We need a strap over a robot's battery pack. It holds the pack down and endwise against 100 N shocks, and carries the battery's management board on top.

Take the upper face of the pack's tray as datum, at its middle; x across, y along.

- Pack: ends at y ±81.8, top at 76.7. Under and over it lie foam pads, 2 thick, which should be squeezed to 1.5.
- Hoods over the pack's terminals stick out at both ends, from x +44 outward.
- Screws: M5 through the tray into the hull's floor at (±28,±94). The tray ends at y ±101.
- Board: 80 across x, 64 along y, four M3 holes at (±35,±27). It needs 5 mm of air beneath it.

The strap comes off whenever the pack is changed. Dry inside; 25 a year.

A hat-shaped strip does all three jobs in one piece: its top presses, its uprights stop the ends, and its feet take the screws. I cut it by laser from 2 mm 5052 and bend it four times, feet first.

The underside of the top lies at 78.2, which is the pack's top plus 1.5 of squeezed foam. The uprights stand 0.3 from the pack's ends. The feet end with the tray at y ±101, and their 5.5 holes leave room for the M5 heads beside the bends. A 100 N upward shock is 25 N a screw.

The width is 82. It carries the 80 mm board and still passes the terminal hoods by 3.

Four 4.2 holes at (±35,±27) take M3 clinch standoffs, 8 long with the sheet, which leaves 6 of air. They are pressed into the sheet, so the board comes off with the strap, and no loose nuts lie above the battery.

CAD program (CadQuery, mm):

```python
"""Battery strap."""

import cadquery as cq

SIDES = (-1, 1)
CLEAR = {2: 2.4, 2.5: 2.9, 3: 3.4, 4: 4.5, 5: 5.5, 6: 6.6}
CLINCH_D = 4.2
PRINT_PLAY = 0.3
FLOOR_Z = 77
CELL_L = 70.2
PACK_L = 160
HOLDER_LIP = 1
FOAM_T = 2
FOAM_SQUEEZE = 0.5
CASE_T = 1.5
SHEET_T = 2
BEND_R = 2
TRAY_L = 202
STRAP_W = 82
PACK_Z, PACK_H = FLOOR_Z + SHEET_T + FOAM_T - FOAM_SQUEEZE, CELL_L + 2 * (HOLDER_LIP + CASE_T)
STRAP_Z = PACK_Z + PACK_H + FOAM_T - FOAM_SQUEEZE
STRAP_SCREWS = [(s * 28, e * 94) for s in SIDES for e in SIDES]
UNIT_PITCH = (70, 54)


def both_sides(half):
    return [*half, *[(-x, *rest) for x, *rest in reversed(half)]]


CASE_Y = PACK_L / 2 + PRINT_PLAY + CASE_T

STRAP_Y = CASE_Y + PRINT_PLAY + SHEET_T / 2
STRAP_H = STRAP_Z - FLOOR_Z - SHEET_T

wall_in, wall_out = STRAP_Y - SHEET_T / 2, STRAP_Y + SHEET_T / 2
under = [(TRAY_L / 2, 0), (wall_in, 0), (wall_in, STRAP_H)]
over = [(TRAY_L / 2, SHEET_T), (wall_out, SHEET_T), (wall_out, STRAP_H + SHEET_T)]
strap = (
    cq.Workplane("YZ")
    .polyline(both_sides(under) + both_sides(over)[::-1])
    .close()
    .extrude(STRAP_W / 2, both=True)
)

# The bends: BEND_R inside, a sheet thickness more outside
bends = [
    (under[1], BEND_R + SHEET_T),
    (over[1], BEND_R),
    (under[2], BEND_R),
    (over[2], BEND_R + SHEET_T),
]
for side in SIDES:
    for (y, z), radius in bends:
        corner = cq.selectors.NearestToPointSelector((0, side * y, z))
        strap = strap.edges(corner).fillet(radius)

screw_holes = cq.Workplane("XY").pushPoints(STRAP_SCREWS).circle(CLEAR[5] / 2).extrude(SHEET_T)
clinch_holes = (
    cq.Workplane("XY")
    .workplane(offset=STRAP_H)
    .rarray(*UNIT_PITCH, 2, 2)
    .circle(CLINCH_D / 2)
    .extrude(SHEET_T)
)

result = strap.cut(screw_holes).cut(clinch_holes)
```
